The left track of a firefighting robot throws up mud and water, and needs a cover above it. Positions are (y, z) in mm: y to the rear from a mark on the hull, z up from the floor. Widths count from the robot's middle.

- Fixing: an upright face at 231 mm, with five M8 threads at (−540, 417), (−375, 452), (−110, 508.5), (200, 478) and (465, 365). At the last two the face lies at 227 mm, and a loose washer, 4 mm thick and 20 mm across, makes up the gap.
- The track covers 233 to 413 mm. With its cleats it runs round circles of radius 120 at (−499, 272), 82 at (54, 400), 88 at (230, 323) and 136 at (506, 136).
- The front wheel can move 10 mm forward to tension the track.
- Nothing may stand out past 425 mm.
- The cover carries only itself, with thrown stones and vibration, close to fire.
- It comes off with the five screws, from outside.
- 120 a year.

A cover this long, in a hot and rough place and at 120 a year, is a job for laser and press brake. I use 3 mm S235, brushed on its cut edges and powder-coated.

The top has two flat slopes that meet in a ridge at (60, 564). The front one rises at 12° and the rear one falls at 23°. They follow the track's outline with straight folds only, and keep more than 40 mm to the cleats, also with the front wheel moved forward.

It reaches from 231 to 425 mm, so on the outside it covers the track with 12 mm over. The flanges' bends end at 237 mm. If the slopes started there too where no flange hangs, at the ridge and at both ends, they would leave 4 mm of the track's inner edge open. So there they go on to 232 mm, with a relief cut 3 mm wide at each end of both flanges. Only these four cuts stay open. At each end a short lip is folded down. At the rear the track reaches y = 642, and a cover that ended at 617 would let its last 25 mm throw mud up. So the rear slope goes on to (650, 311), and its lip down to (656, 277).

Along the inner edge hang two flanges, 42 mm deep, with 9 mm holes for the five screws. They stop short of the ridge and of both ends, so each flange is bent from one slope alone and the folds do not meet. The front flange comes closest to the track: with the front wheel moved forward, it keeps 5 mm to the cleats' circle.

The part in FreeCAD (millimetres):

```python
"""Left fender."""

import math
import FreeCAD as App
import Part
from FreeCAD import Vector

WIDTH = 850
HULL_X = 227
SKIN_T = 2.5
SKIRT_GAP = 1.5
EDGE_BREAK = 0.25  # on the cut edges of the large panels
SKIRT_X = HULL_X + SKIRT_GAP
FENDER_T = 3
REAR_Y = 488
FENDER_FLANGE = 42
FENDER_GAP = 1  # from the fixing's face to the slopes, where no flange hangs
FENDER = [(-649, 382), (-641, 415), (60, 564), (650, 311), (656, 277)]
FENDER_BOLTS = [(-540, 417), (-375, 452), (-110, 508.5), (200, 478), (465, 365)]
X = Vector(1, 0, 0)


def setback(t, a, b, c):
    """Distance from the corner b of the line a-b-c to the ends of its bend."""
    return 2 * t * math.tan((b - a).getAngle(c - b) / 2)


def folded(t, line, sweep):
    """Sheet metal with an inner bend radius of t. Its outer skin follows the line, swept along a vector square to it."""
    axis = Vector(sweep).normalize()
    ways = [(b - a).normalize() for a, b in zip(line, line[1:])]
    sides = [way.cross(axis) for way in ways]  # from the outer skin into the metal
    skins = []
    for depth in (0, t):
        radius = 2 * t - depth
        start = line[0] + sides[0] * depth
        edges = []
        for k in range(1, len(line) - 1):
            back = setback(t, line[k - 1], line[k], line[k + 1])
            centre = line[k] - ways[k - 1] * back + sides[k - 1] * (2 * t)
            a = centre - sides[k - 1] * radius
            b = centre - sides[k] * radius
            middle = centre + (line[k] - centre).normalize() * radius
            edges += [Part.LineSegment(start, a).toShape(), Part.Arc(a, middle, b).toShape()]
            start = b
        edges.append(Part.LineSegment(start, line[-1] + sides[-1] * depth).toShape())
        skins.append(edges)
    outer_skin, inner_skin = skins
    far_end = Part.LineSegment(line[-1], line[-1] + sides[-1] * t).toShape()
    near_end = Part.LineSegment(line[0] + sides[0] * t, line[0]).toShape()
    profile = Part.Wire(outer_skin + [far_end] + inner_skin[::-1] + [near_end])
    return Part.Face(profile).extrude(sweep)


def strip(line, x0, x1):
    """A folded strip from x0 to x1 that follows a line in the YZ plane."""
    return folded(FENDER_T, [p + X * x0 for p in line], X * (x1 - x0))


def skirt(x, a, b, depth, start=8, end=8):
    """A flange that hangs at x from the edge a-b, short of its ends by start and end. Its bend runs on into the slope."""
    along = (b - a).normalize()
    corner = a + along * start + X * x
    line = [corner + X * (4 * FENDER_T), corner, corner + along.cross(X) * depth]
    return folded(FENDER_T, line, along * (a.distanceToPoint(b) - start - end))


def at_rim(edge):
    return abs(edge.CenterOfMass.x - inner - 2 * FENDER_T) < 0.01


def break_edges(raw, t, relief=10):
    """A raw panel of thickness t, with its cut edges chamfered on both skins. Screw holes, the rim and the short edges in bend reliefs stay as cut."""
    narrow = [face for face in raw.Faces if face.Area < t * face.OuterWire.Length]
    cuts = [face for face in narrow if any(abs(edge.Length - t) < 0.001 for edge in face.Edges)]
    rim = [edge for face in cuts for edge in face.Edges if not edge.isClosed() and edge.Length > relief]
    return raw.makeChamfer(EDGE_BREAK, [edge for edge in rim if not at_rim(edge)])


inner = SKIRT_X + SKIN_T
rim_x = inner + 2 * FENDER_T
lip_x = inner + 3 * FENDER_T
p0, p1, p2, p3, p4 = [Vector(0, y, z) for y, z in FENDER]
up = (p2 - p1).normalize()
down = (p3 - p2).normalize()

# The slopes end where the bends of the lips begin
first = p1 + up * setback(FENDER_T, p0, p1, p2)
last = p3 - down * setback(FENDER_T, p2, p3, p4)
slopes = strip([first, p2, last], rim_x, WIDTH / 2)
lips = [strip([p0, p1, p1 + up * 20], lip_x, WIDTH / 2), strip([p3 - down * 20, p3, p4], lip_x, WIDTH / 2)]
flanges = [skirt(inner, p1, p2, FENDER_FLANGE, 50, 20), skirt(inner, p2, p3, FENDER_FLANGE, 20, 157)]
fender = slopes.multiFuse(lips + flanges).removeSplitter()

# Holes along x
holes = [Part.makeCylinder(9 / 2, HULL_X + 10, Vector(0, y, z), X) for y, z in FENDER_BOLTS]
fender = fender.cut(holes)

# The slopes go on over the track only after the edges are broken, so that no chamfer has to end in a relief cut
panel = break_edges(fender, FENDER_T)
relief = FENDER_T
brims = [
    strip(line, inner + FENDER_GAP, rim_x)
    for line in (
        [first, p1 + up * (50 - relief)],
        [p2 - up * (20 - relief), p2, p2 + down * (20 - relief)],
        [p3 - down * (157 - relief), last],
    )
]
# beside the deck they stay as cut
brims = [brim if brim.CenterOfMass.y < REAR_Y else break_edges(brim, FENDER_T) for brim in brims]

result = panel.multiFuse(brims).removeSplitter()
Part.show(result)
```
